Oil collects at the bottom of a compressor's steel capsule and leaves through the side wall to be cooled. That outlet needs a connection for a thin pipe.

- Capsule tube: mild steel, 140 outside, with a 10 mm radial hole centred 14 above its lower rim.
- Order of work: this connection is fixed first. The tube is then bored from 130 to 132 inside, past the hole, and a pump with little clearance slides in. Nothing may stand in the way of tool or pump.
- Pipe: copper, 6 outside and 4 inside, arriving radially; its end stands 8 from the tube's skin.
- Oil: 0.42 l/min, at up to 95 °C.
- Pressure: 26 bar at worst, helium-tight for the machine's life.
- The capsule rocks slightly on rubber mounts, and the pipe follows.
- 300 a year.

A 4 mm wall gives a 6 mm pipe little depth for a braze, so a small boss adds it. S235 welds to the capsule and takes a brazed copper pipe. The boss is turned from bar.

Its spigot is 9.8 across, which centres it in the 10 mm hole with room to enter. It is only 3 long. Once the tube is bored, the wall is 4 thick, so the spigot ends 1 mm inside it and neither boring tool nor pump touches it.

The collar is 14 across and sits on the tube's skin, with about 2 mm all round the hole for the weld. The gas gets under the collar as far as that weld, and at 26 bar pushes on it with 400 N (2.6 × 154 mm²).

The boss stands 16 out. Its outer half is a socket of 6.1, 8 deep, which leaves 0.1 mm for the braze and supports the pipe as the capsule rocks. A 4 mm drilling continues the pipe's own bore, and the oil moves through it at 0.6 m/s.

CAD program (CadQuery, mm):

```python
"""Sump boss. The tube's skin is at z = 0, and z points radially out of the tube."""

import cadquery as cq

LEAD_IN = 0.5  # chamfer at the socket's mouth, and length of the one at the spigot's tip
OIL_TUBE = (6, 1, 12, 8)  # the copper pipe: outside, wall, bend radius, depth of its socket
BRAZE_PLAY = 0.1
BOSS_OUT = 16  # a boss stands so far out of its wall
SUMP_BOSS_IN = 3  # it ends within the wall, clear of the tool that bores the shell
OIL_BOSS = (14, 10)
WELD_PLAY = 0.2

clear_way = OIL_TUBE[0] - 2  # the drilling behind a tube's socket
collar, spigot = OIL_BOSS[0], OIL_BOSS[1] - WELD_PLAY

# A section given as diameter, height, revolved about z.
section = [
    (clear_way, -SUMP_BOSS_IN),
    (spigot - LEAD_IN, -SUMP_BOSS_IN),
    (spigot, LEAD_IN - SUMP_BOSS_IN),
    (spigot, 0),
    (collar, 0),
    (collar, BOSS_OUT - 1),
    (collar - 2, BOSS_OUT),
    (clear_way, BOSS_OUT),
]

piece = (
    cq.Workplane("XZ")
    .polyline([(d / 2, z) for d, z in section])
    .close()
    .revolve(360, (0, 0, 0), (0, 1, 0))
)

# socket
socket = (
    cq.Workplane("XY", origin=(0, 0, BOSS_OUT))
    .circle((OIL_TUBE[0] + BRAZE_PLAY) / 2)
    .extrude(-OIL_TUBE[3])
)
piece = piece.cut(socket)
piece = piece.faces(">Z").edges(cq.selectors.RadiusNthSelector(0)).chamfer(LEAD_IN)

result = piece
```
